- Connects a motor's crank to a rocking arm that raises and lowers a cleaning head.
- The two pivot pins are parallel and 403 mm apart. Each is 8 mm in diameter, with 8 mm between the faces that hold the link.
- The crank swings through 43 degrees in about 1.2 s, a few times an hour. The link tilts only slightly.
- If the head is blocked, the motor puts 630 N into the link, as push or pull.
- Pivots get wet and gritty and aren't greased. 0 to 50 °C.
- 120 a year.

Push, not pull, decides the section: a slim bar 403 mm long buckles before it yields. At 16 x 6 mm the weak direction has I = 16 x 6³ / 12 = 288 mm⁴. It buckles at π² x 70,000 x 288 / 403² = 1,225 N, nearly twice the load. At 5 mm thick that falls to 709 N, too close to 630 N.

The shape is flat, so it is laser-cut from 6 mm 5052 sheet and its edges are broken. The eyes grow to 22 mm round 10 mm reamed holes, which leaves 6 mm of metal each side, and 16 mm radii blend them into the bar.

The holes take flanged polymer bushes, which run dry on the 8 mm pins. Each bush is 7.5 mm long with its flange, inside the 8 mm between the pin's faces.

CAD program (OpenSCAD, mm):

```openscad
// Lift link.

$fn = 96;

LINK_L = 403;
LINK_W = 16;
LINK_EYE_D = 22;
LINK_T = 6;
BUSH_D = 10;

eyes = [[0, 0], [LINK_L, 0]];

module drilled(d, spots) {
    for (p = spots)
        translate(p) circle(d = d);
}

module lift_link() {
    linear_extrude(LINK_T)
        difference() {
            // fillets where the bar runs into the eyes
            offset(r = -LINK_W) offset(delta = LINK_W)
                union() {
                    translate([0, -LINK_W / 2]) square([LINK_L, LINK_W]);
                    drilled(LINK_EYE_D, eyes);
                }
            drilled(BUSH_D, eyes);
        }
}

lift_link();
```
